This member ties the two sides of a tracked chassis together at the front and carries the front of a bolted-on deck. Positions are from the machine's middle and the ground.

- It spans between two lengthwise 60 mm square tubes, which lie from 245 to 305 mm above the ground with their inner faces 1,020 mm apart.
- Under each end a 100 mm wide brace rises at 45° from the side beam and is welded to its underside.
- Four threaded sleeves, 24 mm outside, stand upright in it at 220 and 320 mm either side of the middle. Their tops form the deck's seats, 305 mm above the ground.
- Each pair of sleeves carries 2.4 kN. On rough ground, allow for 2.3 kN m of bending at each end as well, in opposite senses.
- Outdoors, in mud and rain.
- 50 a year.

The load bends and twists the member, so I take a closed section: S355 tube, 100 × 60 × 5. The 60 mm depth matches the side tubes and puts the top at 305 mm. The 100 mm width gives the braces their full landing.

The deck's 2.4 kN, centred 240 mm from each end, adds at most 0.58 kN m to the 2.3 kN m. Against the sum of 2.9 kN m its section modulus of about 27 cm³ gives some 107 MPa, well under the 355 MPa yield.

The tube is sawn square to 1,020 mm and butts on the side tubes. Four 24.25 mm holes go through both walls, so each sleeve can be welded at top and bottom and doesn't hang from one 5 mm wall. A drilling jig holds their spacing.

Once welded in, the tube is closed at both ends. An 8 mm hole in the middle of the underside vents it and lets water out.

The model, in CadQuery:

```python
"""Front crossmember: x across from the machine's middle, z up from the tube's own axis, which lies 275 mm above the ground."""

import cadquery as cq

TRACK_X = 540  # centre plane of each track
BEAM_W = 60
WALL = 5
WEEP_D = 8
CROSS_L, CROSS_W = 2 * TRACK_X - BEAM_W, 100
FRONT_CROSS_H = 60
DECK_XS = (-320, -220, 220, 320)
DECK_SLEEVE_HOLE = 24.25


def hollow_section(length, width, height, wall):
    """EN 10219 hollow section."""
    bore = (
        cq.Workplane("XY")
        .box(length, width - 2 * wall, height - 2 * wall)
        .edges("|X")
        .fillet(wall)
    )
    return (
        cq.Workplane("XY")
        .box(length, width, height)
        .edges("|X")
        .fillet(2 * wall)
        .cut(bore)
    )


height = FRONT_CROSS_H
sleeves = DECK_XS

weep = (
    cq.Workplane("XY", origin=(0, 0, -height / 2))
    .circle(WEEP_D / 2)
    .extrude(WALL + 1)
)
sleeve_holes = (
    cq.Workplane("XY", origin=(0, 0, -height))
    .pushPoints([(x, 0) for x in sleeves])
    .circle(DECK_SLEEVE_HOLE / 2)
    .extrude(2 * height)
)

tube = hollow_section(CROSS_L, CROSS_W, height, WALL).cut(weep).cut(sleeve_holes)

result = tube
```
